In the larger joints of a surgical robot arm, a sprung pin stops the motor shaft when power fails. This part turns with the shaft and is what the pin catches. Heights are above the motor's rear face.
- Shaft Ø25, up to 3,030 rpm. The part rests on a ring, Ø25.1 to Ø28.4, at height 0.5. Disc springs press on it from above with 565 N, at Ø25.5 to Ø26.5.
- It must hold 1.03 N·m and slip at about twice that, so that a catch at speed breaks nothing.
- Pin: axis 32 mm from the shaft's, stem Ø4, with a collar Ø8 and 3 high. The collar stands at 0 to 3 when dropped and 3 higher when lifted. The stem is always there.
- Once caught, the joint may move 0.4° at most; the gear is 101:1.
- Dry, near an optical encoder.
- 300 a year.

The part must strike the side of the dropped collar, whose inner edge is 28 mm from the axis, yet never touch the stem at 30 mm. Its tips therefore lie at 29.5 mm.

Between 0.5 and the lifted collar at 3 there is room for 2 mm of thickness with 0.5 to spare.

0.4° at the joint is 40° at the wheel. Six arms 6 mm wide leave the collar 37° of freedom; five would leave 49°.

The bore is Ø25.2, loose on the shaft, so only friction drives the wheel. With two faces near 13 mm radius and a friction of 0.15, it slips at 565 × 0.15 × 26 mm = 2.2 N·m. That puts 80 N across an arm's tip and 80 × 7.5 / 12 = 50 MPa at its root, which has 1 mm fillets.

Spring steel strip is flat and hard, so collar and springs don't dent it. A laser cuts the whole outline. The wheel is blackened, but without the usual oil, which would lower the friction and could creep to the encoder; so the blackening only slows rust.

CAD program (FreeCAD, mm):

```python
"""Large star wheel. z = 0 is its underside, which lies 0.5 above the motor's rear face."""

import math
import FreeCAD as App
import Part
from FreeCAD import Vector

STAR_T, STAR_ARMS, STAR_CLEAR = 2, 6, 0.5
PIN_D = 4


class JointSize:
    """One size of joint. Heights run along its axis from the output face to the lid; the branch points to +x."""

    def __init__(s, pin_r, star_root, arm_w, ball_bore):
        s.pin_r, s.star_root, s.arm_w = pin_r, star_root, arm_w
        s.ball_bore = ball_bore


LARGE = JointSize(  # J1 to J3, strain wave gear of size 25
    pin_r=32, star_root=22, arm_w=6,  # motor and brake
    ball_bore=25,  # shaft in two sealed 6805
)
s = LARGE

tip = s.pin_r - PIN_D / 2 - STAR_CLEAR
y = s.arm_w / 2
x_in, x_out = s.pin_r / 2, math.sqrt(tip**2 - y**2)
outline = Part.Wire([
    Part.makePolygon([Vector(x_out, y, 0), Vector(x_in, y, 0), Vector(x_in, -y, 0), Vector(x_out, -y, 0)]),
    Part.Arc(Vector(x_out, -y, 0), Vector(tip, 0, 0), Vector(x_out, y, 0)).toShape(),
])
arm = Part.Face(outline).extrude(Vector(0, 0, STAR_T))
arms = [arm.rotated(Vector(0, 0, 0), Vector(0, 0, 1), i * 360 / STAR_ARMS) for i in range(STAR_ARMS)]

star = Part.makeCylinder(s.star_root, STAR_T).multiFuse(arms).removeSplitter()
corners = [
    e for e in star.Edges
    if abs(math.hypot(e.CenterOfMass.x, e.CenterOfMass.y) - s.star_root) < 0.01
    and abs(e.CenterOfMass.z - STAR_T / 2) < 0.01
]
star = star.makeFillet(1, corners)
piece = star.cut(Part.makeCylinder(s.ball_bore / 2 + 0.1, STAR_T))

result = piece
Part.show(result)
```
